Our sheet take-off machine pulls its gripper carriage with a toothed belt on each side. At the press end each belt turns back round a free-running wheel, which I'd like you to design.

The belt is a T5, 16 mm wide and 2.2 mm thick over its teeth. Its tooth tips lie 1.62 mm inside its pitch line. That line must turn at a radius of 47.75 mm, as at the driving pulley, so that both runs stay parallel.

The wheel runs on two ball bearings, 32 mm outside and 9 mm wide. A 19 mm sleeve holds them 4 mm apart, centred on the belt. The axle's support stands 20 mm to one side of the belt's middle, and a cover lies 54.5 mm above the axis.

At 1.5 m/s the wheel turns at 300 rpm. Two runs at 150 N load it with 300 N, plus pretension. Solvent vapour is usual. We need 400 a year.

The wheel only has to turn the belt and keep it in line, so a plain round tread will do. Every face is round about one axis, so it is turned from acetal bar. 400 a year would not repay a mould.

The tread is 92.25 mm in diameter. The tooth tips ride on it, which puts the pitch line at the 47.75 mm asked. Between the flanges there are 19 mm, or 1.5 mm of play on each side of the belt. The flanges stand 2.7 mm above the belt's back. At 102 mm across they clear the cover by 3.5 mm.

Each bearing is pressed into a seat 0.08 mm smaller than its outer ring. Acetal creeps, so that grip will slacken. A web 4 mm wide therefore reaches in between the two rings, down to a 28 mm bore, and keeps the wheel from walking off sideways. The seats are 10 mm deep, so the bearings lie 1 mm inside the wheel's faces. A 0.5 mm chamfer leads them in.

CAD program (FreeCAD, mm):

```python
"""Idler wheel."""

import math
import FreeCAD as App
import Part
from FreeCAD import Vector

LEAD_IN = 0.5  # chamfer at the mouth of a seat
T5 = 5
BELT_LAND = 0.42
BELT_TOOTH = (2.65, 1.8, 1.2)
BIG_TEETH = 60
BIG_R = BIG_TEETH * T5 / math.tau
IDLER_D, IDLER_W, IDLER_FLANGE_T, IDLER_WEB = 102, 24, 2.5, 4
IDLER_BEARING = (15, 20.4, 32, 9)
BEARING_PRESS = 0.08


def turned(*outline):
    """A solid of revolution about z, from (diameter, z) corners."""
    points = [Vector(d / 2, 0, z) for d, z in outline]
    profile = Part.Face(Part.makePolygon(points + points[:1]))
    return profile.revolve(Vector(0, 0, 0), Vector(0, 0, 1), 360)


IDLER_TREAD = round(2 * (BIG_R - BELT_LAND - BELT_TOOTH[2]), 2)  # the belt's teeth ride on it
IDLER_BORE, IDLER_WEB_BORE = IDLER_BEARING[2] - BEARING_PRESS, IDLER_BEARING[2] - 4  # the web between the outer rings keeps the wheel on when the acetal creeps

side, cheek = IDLER_W / 2, IDLER_W / 2 - IDLER_FLANGE_T
half = [(IDLER_WEB_BORE, IDLER_WEB / 2), (IDLER_BORE, IDLER_WEB / 2), (IDLER_BORE, side - LEAD_IN), (IDLER_BORE + 2 * LEAD_IN, side),
        (IDLER_D, side), (IDLER_D, cheek), (IDLER_TREAD, cheek)]

result = turned(*half, *[(d, -z) for d, z in reversed(half)])
Part.show(result)
```
